Design the hinge pin of a walking frame's ankle. It also clamps the stack of springs that gives the hinge its friction. Datum: the fork's outer face, where the pin goes in.

- 10 mm bores: fork from 0 to 19.5 mm, the hinge's bushes from 20 to 34, a sliding sleeve from 34.5 to 42.5.
- Disc springs, 10.2 mm bore, from 42.5 to 46.1 mm when set, and 0.7 mm longer when slack. They must stay centred in both states.
- Cupped washer from 46.1 to 51.1 mm: 10.1 mm bore for its first 3.5 mm, then 8.4.
- M8 lock nut, 9.2 high, on the washer. The friction is set by turning it, with the pin held still from the other end.
- Clamping force 1,320 N; crosswise up to 5 kN, when the wearer stands on tiptoe.
- Wet floors. Four a year.

Setting friction with a lock nut means the pin must not turn, so its 20 mm head, 3 mm thick, has two spanner flats 17 mm apart.

The shank is 9.97 mm, to run in the 10 mm bushes, and 48.6 mm long. It therefore reaches through the springs even when they are slack, and 2.5 mm into the washer's cup. It stops 1 mm short of the cup's floor, so the nut presses on the springs and not on the shank's end.

A relief of 6.2 mm diameter and 2.5 mm length separates shank and M8 thread. It is the weakest section in tension, at 1,320 / 30 = 44 MPa. The thread ends at 62 mm, 1.7 past the nut.

Crosswise, bending decides: 2.5 kN on each side, with 8 mm from the middle of the bush to the middle of the sleeve, gives 2,500 × 8 / 97 = 206 MPa, and the clamping force adds 1,320 / 78 = 17. Free-cutting stainless 303 turns well and stands wet floors, but may yield from 190. At 223 MPa, 17% above that, a pin of 303 can bend on tiptoe. The pin is therefore turned from stainless 17-4 PH, bought as bar in condition H1150. This stands wet floors too, and yields from 725 MPa, more than three times the stress. It needs no hardening after turning, which could warp the shank. Tiptoe still has to be tested.

CAD program (FreeCAD, mm):

```python
"""Ankle pin, of stainless steel 17-4 PH in condition H1150. The head bears on z = 0, the shank points to +z."""

import FreeCAD as App
import Part
from FreeCAD import Vector

SLIP = 0.03  # comes off a spigot that slides into an H8 bore
BREAK = 0.3  # lead-in of small holes and pins
EDGE = 1  # chamfer of outside edges
FORK_W = 54
FORK_SLOT = 15
BUSH_BORE = 10
PRESSER_L = 8
DISC_T = 0.8
DISC_FITTED = 1
WASHER_CUP = 3.5
DISCS_AT = FORK_SLOT / 2 + PRESSER_L
WASHER_AT = DISCS_AT + 2 * (DISC_FITTED + DISC_T)
PIN_HEAD_D, PIN_HEAD_T, PIN_FLATS = 20, 3, 17
PIN_THREAD, PIN_L, PIN_RELIEF_D, PIN_RELIEF_W = 8, 62, 6.2, 2.5
PIN_SHANK_L = FORK_W / 2 + WASHER_AT + WASHER_CUP - 1  # guides the slack discs and the washer, and ends short of the cup's floor

head_r = PIN_HEAD_D / 2
shank_r = (BUSH_BORE - SLIP) / 2
relief_r = PIN_RELIEF_D / 2
thread_r = PIN_THREAD / 2
thread_z = PIN_SHANK_L + PIN_RELIEF_W

# half section: radius, height
profile = [
    (0, -PIN_HEAD_T),
    (head_r - BREAK, -PIN_HEAD_T),
    (head_r, -PIN_HEAD_T + BREAK),
    (head_r, 0),
    (shank_r, 0),
    (shank_r, PIN_SHANK_L - BREAK),
    (shank_r - BREAK, PIN_SHANK_L),
    (relief_r, PIN_SHANK_L),
    (relief_r, thread_z),
    (thread_r, thread_z),
    (thread_r, PIN_L - EDGE),
    (thread_r - EDGE, PIN_L),
    (0, PIN_L),
]
points = [Vector(0, r, z) for r, z in profile]
section = Part.Face(Part.makePolygon(points + points[:1]))
pin = section.revolve(Vector(0, 0, 0), Vector(0, 0, 1), 360)

flats = Part.makeBox(2 * PIN_HEAD_D, PIN_FLATS, 2 * PIN_L, Vector(-PIN_HEAD_D, -PIN_FLATS / 2, -PIN_L / 2))
pin = pin.common(flats)  # spanner flats

result = pin
Part.show(result)
```
